A vacuum oven's gauge line and vent line each join the chamber through one of these connections, so 2,000 are needed a year. One end is welded into a 10.2 mm hole in the chamber's 3 mm stainless back plate; the other takes a 1/4 in tube (6.35 mm outside, 4.55 mm bore) with a 20° ferrule and a 7/16-20 nut, 14.3 mm across flats. Between them lies a soft insulating blanket 50 mm thick with a 22 mm hole, measured from the plate's outer face, and the nut must be done up from behind without twisting the weld, on a part that sees full vacuum, solvent vapour and up to 150 °C.

The blanket sets the length. At 56 mm from the plate, the thread's end stands 6 mm clear of the wool and the nut can be reached.

I turn it from 12 mm hexagon bar in stainless 304, which welds to the plate. The hexagon is left on for 43 mm, so a second spanner pushed into the soft blanket can hold it while the nut is tightened. Its corners, about 14 mm across, pass the 22 mm hole.

A 10 mm spigot, 3 mm long, fills the plate's hole and ends flush inside. The shoulder behind it sets the depth for welding. The 5 mm bore is wider than the tube's own, so it does not throttle the line. At the far end a 6.45 mm socket 8 mm deep guides the tube, with a 20° seat at its mouth for the ferrule. A 2 mm relief lets the thread run out.

CAD program (FreeCAD, mm):

```python
"""Port stub."""

import math

import FreeCAD as App
import Part
from FreeCAD import Vector

WALL = 3
thread, socket, depth, bore, body = 11.11, 6.45, 8, 5, 12  # body is across flats
CONE_RISE, CONE_L = 1.75, 2.4  # the ferrule's 20 degree seat
STUB_L = 56


def turned(outline, bore=0, flats=0):
    """An outline of (diameter, z) revolved about z, with a bore, from round or hexagon bar."""
    points = [Vector(bore / 2, 0, outline[0][1])]
    points += [Vector(d / 2, 0, z) for d, z in outline]
    points += [Vector(bore / 2, 0, outline[-1][1]), points[0]]
    shape = Part.Face(Part.makePolygon(points)).revolve(Vector(0, 0, 0), Vector(0, 0, 1), 360)
    if flats:
        r = flats / 2 / math.cos(math.radians(30))
        corners = [Vector(r * math.cos(math.radians(60 * i)), r * math.sin(math.radians(60 * i)), -100) for i in range(6)]
        hexagon = Part.Face(Part.makePolygon(corners + [corners[0]]))
        shape = shape.common(hexagon.extrude(Vector(0, 0, 200)))
    return shape


def tube_socket(mouth, d, depth):
    cutter = turned([(d, -depth), (d, -CONE_L), (d + CONE_RISE, 0), (d, CONE_L), (d, depth)])
    return cutter.translated(mouth)


def stub_outline(body, thread):
    """Spigot, hexagon for a second spanner, relief and thread."""
    spigot, corners, root = body - 2, round(1.2 * body), thread - 1.9
    return [(spigot, -WALL), (spigot, 0), (corners, 0), (corners, 43), (root, 43), (root, 45), (thread, 45), (thread, STUB_L - 1),
            (thread - 2, STUB_L)]


stub = turned(stub_outline(body, thread), bore, body)
result = stub.cut(tube_socket(Vector(0, 0, STUB_L), socket, depth)).removeSplitter()
Part.show(result)
```
